Design the link between a painting robot's shoulder and elbow. Both joints turn about y. Datum: the shoulder's axis at mid-width; the elbow's axis is at x = 450 mm.

- It swings in forks 124 mm wide at the shoulder and 244 mm at the elbow, within 100 mm of each axis where the forks close round it.
- At each joint, the -y side takes a reducer: 94 mm spigot, 2 mm deep, eight M8 on a 72 mm circle at ±15° from each quarter. In line inside sits its motor: 50 mm pilot, four M5 on 77 mm at 45°, body 66 mm across, flange 88 over its corners, 165 mm long, put in from +y.
- At each joint, the +y side takes a 100 x 125 x 13 bearing, through which motor and leads pass.
- With the arm level and the forearm plumb, a 6 mm pin through each fork's -y cheek sets the joint's zero. It stands 75 mm from the axis: 53 mm toward -x and 53 mm below.
- Beside each motor, 40 mm from the axis toward -x, an M4 screw holds an earth lead.
- Peak torque at each joint: 612 N m. Its own weight loads the shoulder.
- 20 a year.

Weight here costs shoulder torque, so I make the arm a closed aluminium box: A356, sand-cast round a core, with 5 mm walls, 4.5 mm where the sides flare most steeply.

It is 120 mm wide at the shoulder and 240 mm at the elbow, which leaves 2 mm a side in each fork. The round ends have radii of 96 and 89 mm, inside the 100 mm allowed. The arched middle is about 90 mm deep. Even at only 120 mm wide, its section modulus is 57,700 mm³, so 612 N m gives 11 MPa.

At each joint a 20 mm wall takes the reducer on one face and the motor on the other, so one set-up bores both pilots in line. Opposite it is the bearing's seat, with a 118 mm opening that passes the motor's 88 mm flange. At the shoulder the motor is longer than the arm's inside, and its tail runs out through that opening.

A 6 mm reamed hole beside each axis takes a pin that sets the joint's zero.

The part in CadQuery (millimetres):

```python
"""Upper arm."""

import math
import cadquery as cq

DRAFT = 1.0  # of sand castings, degrees
EDGE = 0.5  # lead-in on bores and turned pieces
PRESS = 0.02
ARM_L, ARM_BOSS_R, BARREL_R, ARM_BACK_R, ARM_ARCH_R, ARM_WALL, ARM_EDGE_R = 450, 96, 89, 540, 148, 5, 6
ARM_HALF, BARREL_HALF, FLARE_FROM, FLARE_TO = 60, 120, 125, 378
DRIVE_WALL, MOTOR_SEAT_D = 20, 86
MASTER_D, MASTER_R, MASTER_ANGLE = 6, 75, 225  # at its zero, a pin goes through each joint's near cheek into the upper arm
MOTOR_SQUARE = 70
MOTOR_PCD = 77
MOTOR_PILOT = 50
CARRIER_D = 94
CARRIER_PCD = 72
CARRIER_SINK = 2
STEADY_D = 125
STEADY_T = 13
CLEARANCE = {3: 3.4, 4: 4.5, 5: 5.5, 6: 6.6, 8: 9, 10: 11, 12: 13.5}
SIDES = (1, -1)


def sin(degrees):
    return math.sin(math.radians(degrees))


def cos(degrees):
    return math.cos(math.radians(degrees))


def tan(degrees):
    return math.tan(math.radians(degrees))


def bolt_circle(pcd, count, first=0):
    return [(pcd / 2 * cos(first + 360 * k / count), pcd / 2 * sin(first + 360 * k / count)) for k in range(count)]


def arc_middle(centre, start, end, turn=1):
    """The middle of the arc about centre, counter-clockwise or (turn = -1) clockwise."""
    a, b = (math.degrees(math.atan2(p.y - centre.y, p.x - centre.x)) for p in (start, end))
    middle = a + turn * (turn * (b - a) % 360) / 2
    return centre + cq.Vector(cos(middle), sin(middle)) * (start - centre).Length


def toward(start, end, distance):
    return start + (end - start).normalized() * distance


def along_y(d, x, y0, y1, points=((0, 0),)):
    """Cylinders from y0 to y1, at points (x, z) about the joint at x."""
    return cq.Workplane("XZ", origin=(x, y0, 0)).pushPoints(list(points)).circle(d / 2).extrude(y0 - y1)


SHOULDER = cq.Vector(0, 0)
ARM_END = cq.Vector(ARM_L, 0)


def meeting(r0, r1):
    """The point under the arm that lies r0 from the shoulder and r1 from the elbow."""
    x = (ARM_L**2 + r0**2 - r1**2) / (2 * ARM_L)
    return cq.Vector(x, -math.sqrt(r0**2 - x**2))


def arm_profile(inset, y):
    back, arch = meeting(ARM_BACK_R - ARM_BOSS_R, ARM_BACK_R - BARREL_R), meeting(ARM_ARCH_R + ARM_BOSS_R, ARM_ARCH_R + BARREL_R)
    nape, throat = toward(SHOULDER, back, inset - ARM_BOSS_R), toward(SHOULDER, arch, ARM_BOSS_R - inset)
    brow, chin = toward(ARM_END, back, inset - BARREL_R), toward(ARM_END, arch, BARREL_R - inset)
    return (
        cq.Workplane("XZ", origin=(0, y, 0))
        .moveTo(nape.x, nape.y)
        .threePointArc(arc_middle(SHOULDER, nape, throat), throat)
        .threePointArc(arc_middle(arch, throat, chin, -1), chin)
        .threePointArc(arc_middle(ARM_END, chin, brow), brow)
        .threePointArc(arc_middle(back, brow, nape), nape)
        .close()
        .val()
    )


def arm_body(wall=0):
    reach = BARREL_HALF + 1
    narrow, wide = ARM_HALF - wall, BARREL_HALF - wall
    plan = (
        cq.Workplane("XY")
        .moveTo(-120, -10)
        .lineTo(-120, narrow)
        .lineTo(FLARE_FROM, narrow)
        .tangentArcPoint(((FLARE_FROM + FLARE_TO) / 2, (narrow + wide) / 2), relative=False)
        .tangentArcPoint((FLARE_TO, wide), relative=False)
        .lineTo(ARM_L + 120, wide)
        .lineTo(ARM_L + 120, -10)
        .close()
        .extrude(200, both=True)
    )
    loft = cq.Solid.makeLoft([arm_profile(wall + y * tan(1.1 * DRAFT), y) for y in (0, reach)], True)
    return (
        cq.Workplane(obj=loft)
        .intersect(plan)
        .edges()
        .filter(lambda e: e.BoundingBox().ymin > 40 and e.BoundingBox().xlen > 0.01)
        .fillet(ARM_EDGE_R - 2 * bool(wall))
        .mirror("XZ", union=True)
    )


ARM_JOINTS = [(0, ARM_HALF), (ARM_L, BARREL_HALF)]
MOTOR_SCREWS = bolt_circle(MOTOR_PCD, 4, 45)
CARRIER_SCREWS = [p for side in SIDES for p in bolt_circle(CARRIER_PCD, 4, side * 15)]
ARM_BOND = (-MOTOR_SQUARE / 2 - 5, 0)  # M4 for the earth lead, in the drive wall beside the motor's flange
MASTER_HOLE = (MASTER_R * cos(MASTER_ANGLE), MASTER_R * sin(MASTER_ANGLE))
ARM_CLAMPS = [(side * 75, 0) for side in SIDES]  # tooling holes, behind the forks' cheeks


def arm_room():
    room = arm_body(ARM_WALL)
    for x, half in ARM_JOINTS:
        room = (
            room.cut(along_y(CARRIER_D + 10, x, -half, DRIVE_WALL - 2 - half))
            .cut(along_y(MOTOR_SEAT_D, x, -half, DRIVE_WALL - half))
            .cut(along_y(STEADY_D + 18, x, half - STEADY_T - 5, half))
        )
    return room


arm = arm_body().cut(arm_room())
for x, half in ARM_JOINTS:
    arm = (
        arm.cut(along_y(CARRIER_D, x, -half, CARRIER_SINK - half))
        .cut(along_y(MOTOR_PILOT, x, -half, DRIVE_WALL + 1 - half))
        .cut(along_y(STEADY_D - PRESS, x, half, half - STEADY_T))  # bearing 6820
        .cut(along_y(STEADY_D - 7, x, half, half - STEADY_T - 6))
    )
    # lead-ins at the mouths of the carrier's and the bearing's bores
    for side in SIDES:
        arm = arm.edges(cq.selectors.NearestToPointSelector((x, side * half, 0))).chamfer(EDGE)
    # screws in the drive wall
    for size, points in ((8, CARRIER_SCREWS), (4, [ARM_BOND]), (5, MOTOR_SCREWS)):
        arm = arm.cut(along_y(size, x, -half, DRIVE_WALL + 1 - half, points))
    arm = arm.cut(along_y(MASTER_D, x, -half - 1, ARM_WALL + 1 - half, [MASTER_HOLE]))
    arm = arm.cut(along_y(CLEARANCE[6], x, -half - 1, half + 1, ARM_CLAMPS))

result = arm
```
